This rail lets an instrument's touch screen slide sideways. It is fixed under the screen's carriage and runs through a block below.

Take the middle of the carriage's flat seat as datum, x along the travel, depth measured away from the seat. M4 threaded inserts are at x = ±45.5; stops on the carriage face inward at x = ±74.8. The block is 50 mm long. Its two PTFE channels face each other, each 3 mm high inside, with bottoms 17.2 mm apart and legs ending 10.6 mm apart. Three set screws on each channel's upper leg adjust its height. The block's lips reach 5.8 mm from the channels' upper inside face towards the seat and must clear it by 2 mm. Its floor runs 1 mm beyond the channels' lower inside face, so nothing may stick out there.

A 5 N push at the screen's top edge, 135 mm away, tilts the screen and twists the rail with 0.7 N m. Sliding should feel light and dry. 3,000 a year.

Channels that grip two edges call for a T: a head 17 mm wide and 3 mm thick, on a 10 mm stem. That leaves 0.1 mm at each edge of the head and 0.3 mm beside the stem. The head is as thick as the channels are high, and the set screws adjust the play there. The stem is 8 mm high, which puts the block's lips 2.2 mm from the seat.

The section is constant, so it is extruded in 6063-T6, sawn to 149 mm and drilled. Hard anodising gives the PTFE a hard surface to run on without grease.

The head overhangs the stem by 3.5 mm. The 0.7 N m twist puts about 50 N on each edge, and over 50 mm of block the root sees 50 × 3.5/(50 × 3²/6) = 2.3 MPa. Strength is no issue.

The two M4 screws are countersunk 9 mm wide in the head, so their heads lie flush with the face that passes the block's floor.

CAD program (OpenSCAD, mm):

```openscad
/* Carriage rail. */

$fn = 96;

CLEAR_M4 = 4.5;
RAIL_W = 17;
RAIL_H = 11;
RAIL_HEAD = 3;
RAIL_STEM = 10;
CARRIAGE_RAIL_HALF = 74.5;
CARRIAGE_RAIL_SCREW = 45.5;

half = CARRIAGE_RAIL_HALF;
screw = CARRIAGE_RAIL_SCREW;
corner_r = 0.4;
sink_r = 4.5;
eps = 0.01;

module rail_section() {
    // Round the outer corners, after the inner ones.
    offset(r = corner_r) offset(delta = -corner_r)
        offset(r = -corner_r) offset(delta = corner_r)
            union() {
                translate([-RAIL_STEM / 2, -RAIL_H])
                    square([RAIL_STEM, RAIL_H]);
                translate([-RAIL_W / 2, -RAIL_H])
                    square([RAIL_W, RAIL_HEAD]);
            }
}

// A screw hole up along z, with a 90 degree countersink at its base.
module countersunk_hole() {
    translate([0, 0, -eps]) {
        cylinder(r = CLEAR_M4 / 2, h = RAIL_H + 2 * eps);
        cylinder(r1 = sink_r + eps, r2 = 0, h = sink_r + eps);
    }
}

difference() {
    rotate([90, 0, 90])
        linear_extrude(height = 2 * half, center = true)
            rail_section();
    for (side = [-1, 1])
        translate([side * screw, 0, -RAIL_H])
            countersunk_hole();
}
```
